On a sack gripper, an air cylinder pushes down on the sack so that it cannot slide while it travels. The cylinder hangs between two rails and needs something to hang from.

- Rails: 30 mm square, centred 65 mm either side of the middle. Their upper faces are the datum, and their upper slots take M6 slot nuts.
- Cylinder: body 92 x 42 mm, long side parallel to the rails. Its top lies level with the datum and has four M6 threads at (±36, ±13).
- Force: 295 N upward when it presses (25 mm bore, 6 bar).
- It must be possible to shift the cylinder along the rails at set-up. Cross rails under the two rails leave its body 31 mm either way; at one of the two cylinders, a junction box on the rails leaves only 4 mm toward the gripper's end.
- Two per gripper, 300 a year.

Since the cylinder's top is level with the rails, a flat plate laid across both does the job with no spacers or bends. It is laser-cut from 9.53 mm 6061-T6.

The plate measures 92 x 160 mm: as long as the cylinder's body in the rails' direction, and out to the rails' outer edges across them. Four M6 screws at (±28, ±65) go into the slots, so the whole unit slides along once they are loosened. Four more at (±36, ±13) pull the cylinder up against the underside.

The press force bends it over a 130 mm span: 295 x 130 / 4 = 9,600 N mm, about 7 MPa. It hardly gives when the cylinder presses: 295 x 130³ / (48 x 69,000 x 6,636) = 0.03 mm. All eight holes are 6.6 mm.

The part in build123d (millimetres):

```python
"""Press mount."""

import math
from build123d import *

CLEAR = {3: 3.4, 4: 4.5, 5: 5.5, 6: 6.6, 8: 9, 10: 11, 12: 13.5, 16: 17.5}
BEAM_Y = 65
PLATE_T = 9.53
PRESS_SCREW_AT = (36, 13)
PRESS_MOUNT = (92, 160)


def sin(a):
    return math.sin(math.radians(a))


def cos(a):
    return math.cos(math.radians(a))


def rounded(points):
    """A face from corners (x, y) or (x, y, radius)."""
    edges, ends = [], []
    for k, corner in enumerate(points):
        at, r = Vector(*corner[:2]), corner[2] if len(corner) > 2 else 0
        back, on = ((Vector(*points[j][:2]) - at).normalized() for j in (k - 1, (k + 1) % len(points)))
        half = back.get_angle(on) / 2
        ends.append((at + back * r * cos(half) / sin(half), at + on * r * cos(half) / sin(half)))
        edges.append(Edge.make_three_point_arc(ends[k][0], at + (back + on).normalized() * (r / sin(half) - r), ends[k][1]) if r else None)
    path = []
    for k, arc in enumerate(edges):
        path += [arc] * bool(arc) + [Edge.make_line(ends[k][1], ends[(k + 1) % len(ends)][0])]
    face = Face(Wire(path))
    return face if face.normal_at().Z > 0 else -face


def oblong(length, width, r, at=(0, 0)):
    return rounded([(at[0] + i * length / 2, at[1] + j * width / 2, r) for i, j in ((-1, -1), (1, -1), (1, 1), (-1, 1))])


def corners(x, y):
    return [(x, y), (-x, y), (-x, -y), (x, -y)]


SUB = Mode.SUBTRACT
PRESS_MOUNT_SCREWS = corners(28, BEAM_Y)
outline = oblong(*PRESS_MOUNT, 5)
thickness = PLATE_T
round_holes = [(CLEAR[6], PRESS_MOUNT_SCREWS + corners(*PRESS_SCREW_AT))]
windows = ()

with BuildPart() as flat:
    with BuildSketch():
        add(outline)
        for d, places in round_holes:
            with Locations(*places):
                Circle(d / 2, mode=SUB)
        for window in windows:
            add(window, mode=SUB)
    extrude(amount=thickness)

result = flat.part
```
